- Left wall of a bench robot's base; one column of its bridge stands against it.
- Datum: front end, lower edge, outer face (along / up / in, mm).
- Column, on the outer face: 9 mm holes at 413 and 473 along, 23 and 109 up; 6 mm pins at 443, same heights.
- Two crossbars, ends 6 in: M6 threads at 31 and 441 along, 45 up; 55 and 465 along, 86 up.
- Floor sheet below, 44 in: 4.5 mm holes at 15, 193, 373, 545. M8 feet at 58 and 508. Earth lead, M4, at 527.
- End panels 560 apart: 5.5 mm holes 26 in, 12 and 109 up.
- A 1.5 mm top panel slides in from behind: edge 30 in, underside 116.5 up.
- Cable collar, 33 mm across its lip, at 415 along, 65 up.
- Load: 500 N outward on the column, 530 up.
- Dry workshop; glue drips.
- 400 a year.

Most of the shape stays the same along the whole length, so an extrusion in 6063-T6 fits: the groove for the top panel, the floor flange and the ports for the end panels all lie in the section. It is sawn to 560.

The column decides the wall. 500 N at 530 up is 265 N m, or about 2.4 kN on the two upper bolts, 109 above the lower edge. The wall is 13 thick along both bolt lines, which leaves 11.5 of M8 thread under a 1.5 deep groove. Between them 6 is enough, and the crossbars' countersunk screws pass there.

The flange below is 8 thick, for the threads of the feet. The panel's groove is 1.8 high, so a 1.5 sheet slides freely. A 35 mm hole in the thin web clears the cable collar's lip. Holes for the column's pins are reamed at 6.

The model, in build123d:

```python
"""Side left, in the robot's coordinates: front end at y = 37, lower edge at z = 15, outer face at x = -260. Along is +y, up +z, in +x."""

from functools import cache
from build123d import *

UP, DOWN, RIGHT, LEFT, REAR, FRONT = (0, 0, 1), (0, 0, -1), (1, 0, 0), (-1, 0, 0), (0, 1, 0), (0, -1, 0)
CORE = {3: 2.5, 4: 3.3, 5: 4.2, 6: 5.0, 8: 6.8}
CLEAR = {3: 3.4, 4: 4.5, 5: 5.5, 6: 6.6, 8: 9.0}
SUNK_HEAD = {4: (8.96, 2.5), 6: (13.44, 4)}  # ISO 10642: diameter, key
EDGE_BREAK = 0.3
FRAME_DOWEL_D = 6
BASE_X, BASE_Z, BASE_TOP = 260, 15, 135
BASE_Y, BASE_REAR = 37, 597  # ends of the side profiles
SIDE_WEB, SIDE_BAND, SIDE_FLANGE_X, SIDE_FLANGE_T = 6, 13, 205, 8
GROOVE_Z, GROOVE_W, GROOVE_DEPTH = (38, 124), 10, 1.5
SEAM_X = 227
DECK_Z = 131.5
DECK_SLOT = 1.8
SIDE_PORTS = [(234, 27), (234, 124)]
FOOT_X, FOOT_Y = 216, (95, 545)
FLOOR_SCREW_Y = (52, 230, 410, 582)
SIDE_EARTH_AT = (FOOT_X, 564, BASE_Z + SIDE_FLANGE_T)
MEMBER_Y = (80, 490)
MEMBER_PORTS = [(-12, 60), (12, 101)]
COLUMN_Y = 430
COLUMN_REAR = 530
COLUMN_BOLT_Y = (450, 510)
COLUMN_DOWELS = [(BASE_X, (COLUMN_Y + COLUMN_REAR) / 2, z) for z in GROOVE_Z]  # they hold the columns upright
RISER_D = 30
RISER_LOW = (452, 80)


def stand(at, way=UP, along=None):
    """A place whose z axis points this way."""
    return Location(Plane(at, x_dir=along, z_dir=way) if along else Plane(at, z_dir=way))


def outline(*corners):
    """A polygon; a corner's third number is its radius."""
    with BuildSketch() as shape:
        Polygon(*[c[:2] for c in corners], align=None)
        for x, y, *radius in corners:
            if radius:
                fillet(shape.vertices().sort_by_distance((x, y, 0))[0], radius[0])
    return shape.sketch


def along_y(sketch, y0, y1, mode=Mode.ADD):
    """Extrudes a sketch drawn in (x, z)."""
    extrude(Plane.XZ.offset(-y0) * sketch, y1 - y0, dir=REAR, mode=mode)


@cache
def turned(*corners):
    """A round body about z, from the (radius, z) corners of its half section."""
    with BuildPart() as body:
        revolve(Plane.XZ * outline(*corners), Axis.Z)
    return body.part


def pattern(body, points, way=UP, mode=Mode.ADD):
    with Locations(*[stand(p, way) for p in points]):
        add(body, mode=mode)


def sink(points, way, *steps):
    """Holes that open toward way, from the (diameter, depth) corners of their wall."""
    wall = [(d / 2, -depth) for d, depth in steps]
    pattern(turned((0, 0), *wall, *([(0, wall[-1][1])] if wall[-1][0] else [])), points, way, Mode.SUBTRACT)


def drill(points, way, d, depth):
    sink(points, way, (d, 0), (d, depth))


def tap_through(points, way, m, depth):
    drill(points, way, m, depth)


def countersink(points, way, m, depth):
    d = SUNK_HEAD[m][0]
    sink(points, way, (d, 0), (CLEAR[m], (d - CLEAR[m]) / 2), (CLEAR[m], depth))


def break_ends(bar, plane, size=EDGE_BREAK):
    """Breaks the outline of a prism's two end faces, which lie along that plane."""
    chamfer([edge for face in bar.faces().filter_by(plane) for edge in face.outer_wire().edges()], size)


def screw_ports(m, wall, *ports):
    """Screw ports of a profile, at the thread's core size: (x, y, angle toward which the port is open); its root lies behind."""
    for x, y, angle in ports:
        with Locations(Location((x, y), angle)):
            Circle(r := CORE[m] / 2 + wall)
            Rectangle(1.5 * r, 2 * r, align=(Align.MAX, Align.CENTER))
            Circle(CORE[m] / 2, mode=Mode.SUBTRACT)
            Rectangle(r + 0.2, CORE[m] / 2, align=(Align.MIN, Align.CENTER), mode=Mode.SUBTRACT)


def side_section():
    band, web, under = BASE_X - SIDE_BAND, BASE_X - SIDE_WEB, DECK_Z - 3.5
    with BuildSketch() as section:
        add(outline((BASE_X, BASE_Z, 2), (BASE_X, BASE_TOP, 3), (SEAM_X, BASE_TOP), (SEAM_X, DECK_Z + DECK_SLOT), (SEAM_X + 3.5, DECK_Z + DECK_SLOT),
                    (SEAM_X + 3.5, DECK_Z), (SEAM_X - 7, DECK_Z), (SEAM_X - 7, under, 1), (band, under, 2), (band, GROOVE_Z[1] - 10, 2),
                    (web, GROOVE_Z[1] - 10, 1),
                    (web, GROOVE_Z[0] + 10, 1), (band, GROOVE_Z[0] + 10, 2), (band, BASE_Z + SIDE_FLANGE_T, 2),
                    (SIDE_FLANGE_X, BASE_Z + SIDE_FLANGE_T, 2), (SIDE_FLANGE_X, BASE_Z, 1)))
        with Locations(*[(BASE_X, z) for z in GROOVE_Z]):
            Rectangle(2 * GROOVE_DEPTH, GROOVE_W, mode=Mode.SUBTRACT)
        screw_ports(5, 2.5, (*SIDE_PORTS[0], 90), (*SIDE_PORTS[1], -90))
    return section.sketch


@cache
def make_side_right():
    with BuildPart() as side:
        along_y(side_section(), BASE_Y, BASE_REAR)
        break_ends(side.part, Plane.XZ)
        for y, way in ((BASE_Y, FRONT), (BASE_REAR, REAR)):
            tap_through([(x, y, z) for x, z in SIDE_PORTS], way, 5, 13)
        tap_through([(BASE_X - GROOVE_DEPTH, y, z) for y in COLUMN_BOLT_Y for z in GROOVE_Z], RIGHT, 8, SIDE_BAND - GROOVE_DEPTH + 1.5)
        drill(COLUMN_DOWELS, RIGHT, FRAME_DOWEL_D, SIDE_BAND + 1.5)
        countersink([(BASE_X, y + dy, z) for y in MEMBER_Y for dy, z in MEMBER_PORTS], RIGHT, 6, SIDE_WEB)
        tap_through([(FOOT_X, y, BASE_Z) for y in FOOT_Y], DOWN, 8, SIDE_FLANGE_T)
        tap_through([(FOOT_X, y, BASE_Z) for y in (*FLOOR_SCREW_Y, SIDE_EARTH_AT[1])], DOWN, 4, SIDE_FLANGE_T)
    return side.part


with BuildPart() as side:
    mirror(make_side_right(), Plane.YZ)
    drill([(-BASE_X, *RISER_LOW)], LEFT, RISER_D + 5, SIDE_WEB)  # room for the grommet's lip

result = side.part
```
